- Turns a toy robot's right arm lever as the body folds, but lets go when the arm is knocked. It must catch again when driven back.
- Datum: the lever's pivot axis, and the top of its hub as zero height. Angles run anticlockwise from above, from the line to the lever's elbow; mm.
- Lever, in acetal: offers a sleeve 5.6 across, tapering to 5.4, to turn on. A ridge on its back runs straight from 9.7 out at 41° to the elbow, 57 out at 0°. The ridge is 3.6 wide with 45° flanks, and its crest is at -0.2.
- A fixed fork covers the pivot at 11.2.
- Push rod: takes a 4.4 ball, centred 9.7 out at 41° and 18 up. The ball's stud has a 2.2 tapping shank and seats 3.6 below that centre.
- Folding needs 0.02 N m; the hold should yield between 0.2 and 0.4 N m.
- Years may pass between knocks.
- 100,000 a year.

To hold at 0.02 N m and yield at ten times that, the crank grips the lever's ridge with a claw on a springy finger. Acetal suits both the spring and the greaseless pivot, and the whole part moulds along its pivot.

The claw sits 38 mm from the pivot and reaches 3 mm over the ridge. The finger is 6.4 × 2.3 mm, about 1.9 N/mm at the claw. Play uses 0.7 mm, so the claw climbs out at 2.3 × 1.9 = 4.4 N. On 45 degree flanks that holds 4.4 × 38 = 0.17 N m without friction. Dry acetal on acetal has a friction of about 0.35, which makes it 0.17 × 1.35 / 0.65 = 0.35 N m. If the friction is only 0.1, it is 0.17 × 1.1 / 0.9 = 0.2 N m, just the least allowed. A finger 2.6 mm thick, at 2.7 N/mm, would yield at 0.5 N m when dry, about 0.1 over the limit. Bending peaks near 22 MPa.

At rest the finger is unstrained. A preloaded one would creep and lose its grip over the years.

The hub is 8.8 mm across and fills the height under the fork with 0.2 mm to spare. A 5.6 mm post carries the ball's stud outside the fork, tied to the hub by a 3.4 mm web.

CAD program (OpenSCAD, mm):

```openscad
// Shoulder crank right. The pivot is the z axis and the elbow lies along x; the top of the lever's hub, the brief's zero height, is z = 180.

$fn = 96;
eps = 0.01;

DRAFT = 1;  // upright walls lean by this
RIB_DRAFT = 0.6;
BOSS = 5.6;
SMALL_PILOT = 1.7;
ARM_LINK = 57;
ARM_ANGLE = 8;
LEVER_TOP = 180;
FORK_HIGH = 191.2;
SLEEVE = 5.6;
CRANK_HUB = 8.8;
// the detent that lets a trapped arm yield; its flanks lie at 45 degrees
RIDGE_Z = LEVER_TOP - 0.2;
CLAW_AT = 31;
CLAW_DEPTH = 3;
FINGER = [6.4, 2.3];
SHOULDER_CRANK = 9.7;
SHOULDER_CRANK_ANGLE = -33;
BALL_Z = 198;
BALL_RISE = 3.6;

side = -1;

// The lever is cranked under the ball, to pass the folded thigh: that point, and the direction from there to the elbow.
knee_angle = side * (SHOULDER_CRANK_ANGLE - ARM_ANGLE);
knee = SHOULDER_CRANK * [cos(knee_angle), sin(knee_angle)];
along = atan2(-knee.y, ARM_LINK - knee.x);

low = LEVER_TOP + 0.05;
seat = BALL_Z - BALL_RISE;
half = FINGER[0] / 2;
tip = RIDGE_Z - CLAW_DEPTH;
top = low + FINGER[1];
notch = CLAW_DEPTH + 0.03;

// Points (y, z) of a front view and their images across y = 0, in order round an outline.
function across(points) = concat(
    points,
    [for (i = [len(points) - 1 : -1 : 0]) if (points[i].x != 0) [-points[i].x, points[i].y]]
);

function taper(length, draft = DRAFT) = abs(length) * tan(draft);

claw = across([
    [0, tip + notch],
    [notch, tip],
    [notch + 0.5, tip],
    [notch + 2.4, tip + 1.9],
    [notch + 2.3, top]
]);

// A rectangle with rounded corners, extruded from start to end, narrowing by its draft.
module prism(u0, u1, v0, v1, radius, start, end, draft = DRAFT) {
    hull()
        for (u = [u0 + radius, u1 - radius], v = [v0 + radius, v1 - radius])
            translate([u, v, start])
                cylinder(h = end - start, r1 = radius, r2 = radius - taper(end - start, draft));
}

// A round post or hole, d across at start.
module peg(at, d, start, end) {
    r_end = d / 2 - taper(end - start, RIB_DRAFT);
    translate([at.x, at.y, min(start, end)])
        cylinder(h = abs(end - start),
                 r1 = start < end ? d / 2 : r_end,
                 r2 = start < end ? r_end : d / 2);
}

// A boss that is d across at its top and grows toward its root.
module post(at, d, root, top) {
    peg(at, d + 2 * taper(top - root, RIB_DRAFT), root, top);
}

// A round-ended bar from the pivot to the knee.
module bar(width, start, end) {
    rotate([0, 0, knee_angle])
        prism(-width / 2, SHOULDER_CRANK + width / 2, -width / 2, width / 2,
              width / 2 - 0.05, start, end, RIB_DRAFT);
}

module finger() {
    prism(-3, CLAW_AT, -half, half, 2, low, top);
    translate([CLAW_AT - 2, 0, 0])
        rotate([90, 0, 90])
            linear_extrude(height = 4)
                polygon(claw);
}

module crank() {
    difference() {
        union() {
            post([0, 0], CRANK_HUB, low, FORK_HIGH - 0.15);
            post(knee, BOSS, low, seat);
            bar(3.4, low, FORK_HIGH - 1);
            translate([knee.x, knee.y, 0])
                rotate([0, 0, along])
                    finger();
        }
        peg([0, 0], SLEEVE + 0.15, LEVER_TOP, FORK_HIGH);
        peg(knee, SMALL_PILOT + 2 * taper(eps, RIB_DRAFT), seat + eps, seat - 6.5);
        peg(knee, 2.4 + 2 * taper(eps, RIB_DRAFT), low - eps, seat - 8);
    }
}

crank();
```
